Music has to stand in front of a child at a toy piano, on a rest that comes off for packing.

- Stands in a slot through the piano's 12 mm top. The slot is 180 mm long with round ends, 9.3 mm wide, and leans back 21 degrees. At least 20 mm is free below the top.
- Goes in and out by hand, without tools.
- Holds a songbook 225 mm wide, 146 mm high and 4 mm thick, 90 g.
- The book stands on a separate ledge strip, 150 x 4 x 10 mm, glued to the front face just above the piano's top and standing 7 mm proud.
- Matches a white painted case, with no sharp corners.
- 20,000 a year.

The slot is 9.3 mm wide, so 9 mm MDF drops in as it comes from stock, with room for paint. The lower end is a tenon 160 mm wide and 20 mm long. It passes through the top and ends about 6 mm below it, so the slot holds it over its full depth. Shoulders out to 200 mm stand on the top and stop it sinking.

The crest is 113 mm above the shoulders, and the face below it is flat up to 110 mm. The book's middle is about 77 mm up, so it leans safely although its upper edge stands free.

A groove 3 mm deep takes the ledge and leaves 7 mm of it proud for the 4 mm book. The groove is 4.2 mm wide, for easy gluing, with ends rounded to the cutter.

One routed outline gives tenon, side lobes and arched crest; every outer corner is rounded. Square edges round its faces would miss the need for no sharp corners, in front of a child's face, so both faces are rounded over by 3 mm along the sides and crest, which leaves 3 mm of the 9 mm edge flat. The tenon and the undersides of the shoulders stay square, to fit the slot and stand on the top. Each rounded lower corner meets the underside at a blunt 45 degree turn, where the round-over ends.

The model, in OpenSCAD:

```openscad
// Desk. Lies on its back. Its tenon fits the top's slot, and its shoulders stand on the top.

$fn = 96;

THIN = 9;
EDGE_R = 3;  // round-over of both faces
INSIDE_R = 3.5;
BLUNT_R = 5;
PLAY = 0.2;
DESK_H = 118;
DESK_HALF = 100;
TENON_HALF = 80;
TENON_LENGTH = 20;
LEDGE = [150, 4, 10];  // let into the desk
LEDGE_IN = 3;

ARC_STEPS = 20;  // facets of each corner of the outline
EDGE_STEP = 720 / $fn;  // degrees per facet of the round-over
eps = 0.01;

function mirrored(corners) =
    [for (i = [len(corners) - 1 : -1 : 0]) [-corners[i][0], corners[i][1], corners[i][2]]];

function heading(p, q) = atan2(q[1] - p[1], q[0] - p[0]);
function along(angle) = [cos(angle), sin(angle)];

// The sides and crest; the tenon and the undersides of the shoulders stay square
function above_shoulders(p, q) = p[1] + q[1] > 0;

// Points of a board's outline from counterclockwise (x, y, corner radius) corners,
// with the edges above the shoulders moved inwards by inset
function outline(corners, inset) =
    let (n = len(corners))
    [for (i = [0 : n - 1])
        let (
            before = corners[(i + n - 1) % n],
            corner = corners[i],
            after = corners[(i + 1) % n],
            xy = [corner[0], corner[1]],
            h_in = heading(before, corner),
            h_out = heading(corner, after),
            turn = (h_out - h_in + 540) % 360 - 180,
            d_in = above_shoulders(before, corner) ? inset : 0,
            d_out = above_shoulders(corner, after) ? inset : 0,
            radius = sign(turn) * corner[2],  // negative for inside corners
            centre = xy + radius * (along(h_out) - along(h_in)) / sin(turn)
        )
        each corner[2] == 0
            ? [xy + (d_in * along(h_out) - d_out * along(h_in)) / sin(turn)]
            : [for (k = [0 : ARC_STEPS])
                centre + (radius - d_in) * along(h_in - 90 + turn * k / ARC_STEPS)]
    ];

// Tenon, shoulders, a lobe at each side and an arched crest.
right = [
    [TENON_HALF, -TENON_LENGTH, BLUNT_R],
    [TENON_HALF, 0, INSIDE_R],
    [DESK_HALF - EDGE_R, 0, 0],
    [DESK_HALF, EDGE_R, BLUNT_R],  // the blunt turn ends the round-over
    [DESK_HALF, 48, 20],
    [DESK_HALF - 22, 62, 20],
    [DESK_HALF - 30, 100, 30]
];
desk_outline = concat(right, [[0, DESK_H, 150]], mirrored(right));

module board(corners) {
    // (height, inset) of each layer, from the lower face to the upper one
    layers = concat(
        [for (a = [0 : EDGE_STEP : 90])
            [EDGE_R * (1 - cos(a)), EDGE_R * (1 - sin(a))]],
        [for (a = [90 : -EDGE_STEP : 0])
            [THIN - EDGE_R * (1 - cos(a)), EDGE_R * (1 - sin(a))]]
    );
    rings = [for (layer = layers)
        [for (p = outline(corners, layer[1])) [p[0], p[1], layer[0]]]];
    n = len(rings[0]);
    last = len(rings) - 1;

    polyhedron(
        points = [for (ring = rings) each ring],
        faces = concat(
            [[for (i = [0 : n - 1]) i]],
            [for (k = [0 : last - 1], i = [0 : n - 1])
                let (j = (i + 1) % n)
                [k * n + i, (k + 1) * n + i, (k + 1) * n + j, k * n + j]],
            [[for (i = [n - 1 : -1 : 0]) last * n + i]]
        ),
        convexity = 6
    );
}

module ledge_groove() {
    x1 = LEDGE[0] / 2 + 3;
    x0 = -x1;
    y0 = -PLAY / 2;
    y1 = LEDGE[1] + PLAY / 2;

    translate([x0, y0, THIN - LEDGE_IN])
        linear_extrude(LEDGE_IN + eps)
            offset(r = LEDGE[1] / 2)
                offset(delta = -LEDGE[1] / 2)
                    square([x1 - x0, y1 - y0]);
}

difference() {
    board(desk_outline);
    ledge_groove();
}
```
